A camera cup, 120 mm in diameter, sits in a 122 mm hole in a robot's forehead. Drips that run in round the cup must not reach the electronics below. Design the lining behind the hole that carries a sponge seal against the cup.

The datum is the camera's centre, with the cup's axis as z, leaning 33° forward from upright. The cup's straight side runs from z -72 to -115 mm. The seal is a strip 10 mm wide and 3 thick, to be squeezed to 2 mm.

Inside, the head's skin has two faces to meet. Round the camera it is a hollow ball, 68.6 mm in radius, centred at z -22 and 4 mm to the rear. In front it is a nearly upright wall, 7 mm ahead of the datum in the middle. Seen from above, this wall is an ellipse with half axes of 217 mm across and 188 mm fore and aft, so 60 mm to either side it lies 7 mm further back. Allow 0.1 mm for adhesive. The load is only the seal's pressure. One per robot, 40 a year.

The lining is a simple ring whose upper end must meet a ball and a wall at a slant. Sintered PA12 makes that edge without a tool, and paint closes its pores against water.

The bore is 122 mm, in line with the hole, and the wall is 4 mm. For the seal the bore widens to 124 mm from z -90 down to the end at -102. That leaves 2 mm to the cup, so the 3 mm sponge is squeezed by a third, and the step keeps it from creeping upward.

The outside is trimmed to the skin's inner faces less 0.1 mm, so the ring is bonded where it touches. In front the wall cuts it down to some 15 mm, which still leaves the seal's seat whole all round. At the back it reaches much higher. There its rim is cut off on a slant of 8°, since the ball would otherwise leave a feather edge that breaks.

CAD program (build123d, mm):

```python
"""Well sleeve. Bonded behind the camera's well, it carries the seal that closes the head round the cup.
The origin is on the floor under the robot's middle, with z up and the front at -y. CAMERA is the camera's centre, with the cup's axis as its z;
the sleeve's and the seal's heights count from there."""

import functools
import math
from build123d import *

SIDES = (1, -1)


def polar(r, degrees):
    return r * math.cos(math.radians(degrees)), r * math.sin(math.radians(degrees))


WALL = 3.6
GLUE = 0.1
HEIGHT = 1411
SEAM_Z = 1099
HEAD_A, HEAD_B = 225, 195  # half width and half depth at the seam
BROW_Z, BROW_A, BROW_R = 1293, 220, 113
RIDGE, CROWN_FALL = 4, 3.5  # the crown falls to the front and rear from a narrow flat
RUN_ON = 45  # the skins run on past their trim lines
EAR = dict(z=1168, out=264, plan=140, r=44)
BLEND = 5
SCOOP_R, SCOOP_Y, SCOOP_Z, SCOOP_EDGE, SCOOP_DRAFT = 65, -166, 1341, 7, 5
WELL_D = 122
SLEEVE_WALL = 4
SLEEVE_END = -102
SEAL_Z = (-100, -90)
SEAL_GAP = 2
SLEEVE_TOP, SLEEVE_SLANT = -46.5, 8  # its rim is cut back to a blunt edge
CAM_LEAN, CAM_Y, CAM_Z = 33, -181, 1357
CAMERA = Location((0, CAM_Y, CAM_Z), (CAM_LEAN, 0, 0))
CUP_R = 60
CUP_TOP = -24


def turned(profile):
    """A solid of revolution about z, from its (radius, height) corners."""
    with BuildPart() as part:
        with BuildSketch(Plane.XZ):
            Polygon(*profile, align=None)
        revolve(axis=Axis.Z)
    return part.part


def oval(z, a, b):
    """A level ellipse of the shells, starting at the rear."""
    return Pos(0, 0, z) * Rot(0, 0, 90) * Face(Wire(Edge.make_ellipse(b, a)))


def blister(z, out, plan, r, inset, side):
    """An ear of the head: a lying disc with a round rim, most of it inside the shell."""
    with BuildPart() as disc:
        with BuildSketch(Plane.XZ):
            SlotOverall(2 * (plan - inset), 2 * (r - inset))
            split(bisect_by=Plane.YZ)
        revolve(axis=Axis.Z)
    return Pos(side * (out - plan), 0, z) * Rot(0, 0, 110 + 90 * side) * disc.part


def head_size(z, inset=0.0):
    """Half width and half depth of the head's straight part."""
    a = HEAD_A + (BROW_A - HEAD_A) * (z - SEAM_Z) / (BROW_Z - SEAM_Z)
    return a - inset, a * HEAD_B / HEAD_A - inset


@functools.cache
def head_skin(inset=0.0):
    low, top, r = SEAM_Z - RUN_ON, HEIGHT - inset, BROW_R - inset
    brow = Vector(head_size(BROW_Z, inset)[1], BROW_Z)
    crown = brow + Vector(-r, 0) + Vector(*polar(r, 90 - CROWN_FALL))
    front = Line((head_size(low, inset)[1], low), brow) + RadiusArc(brow, crown, -r) + Line(crown, (RIDGE, top))
    side = HEIGHT + 0.2 - BROW_Z - inset  # the radius seen from the front
    rows = [front @ (k / 28) for k in range(29)]
    wide = [head_size(min(p.Y, BROW_Z), inset)[0] - side + math.sqrt(side**2 - max(p.Y - BROW_Z, 0) ** 2) for p in rows]
    return Solid.make_loft([oval(p.Y, a, p.X).outer_wire() for p, a in zip(rows, wide)])


@functools.cache
def head_form(inset=0.0):
    """The head as one solid; with the wall as inset, the room inside it."""
    with BuildPart() as head:
        add(head_skin(inset))
        for side in SIDES:
            add(blister(**EAR, inset=inset, side=side))
            fillet(head.edges(Select.NEW), BLEND + inset)
        with BuildSketch(Plane.XY.offset(SCOOP_Z)):  # the scoop round the camera
            with BuildLine():
                bowl = CenterArc((0, SCOOP_Y), SCOOP_R + inset, SCOOP_DRAFT, 90 - SCOOP_DRAFT)
                mouth = bowl @ 0 - (bowl % 0) * SCOOP_R
                Polyline(bowl @ 0, mouth, (0, mouth.Y), bowl @ 1)
            make_face()
        revolve(axis=Axis((0, 0, SCOOP_Z), (0, 1, 0)), mode=Mode.SUBTRACT)
        fillet(head.edges(Select.NEW), SCOOP_EDGE - inset)
    return head.part


SEAL_R = CUP_R + SEAL_GAP

inner, outer = WELL_D / 2, WELL_D / 2 + SLEEVE_WALL
with BuildPart() as sleeve:
    with Locations(CAMERA):
        add(turned([(SEAL_R, SLEEVE_END), (outer, SLEEVE_END), (outer, CUP_TOP), (inner, CUP_TOP), (inner, SEAL_Z[1]), (SEAL_R, SEAL_Z[1])]))
    split(bisect_by=Plane(CAMERA * Location((0, 0, SLEEVE_TOP), (-SLEEVE_SLANT, 0, 0))), keep=Keep.BOTTOM)
    add(head_form(WALL + GLUE), mode=Mode.INTERSECT)

result = sleeve.part
```
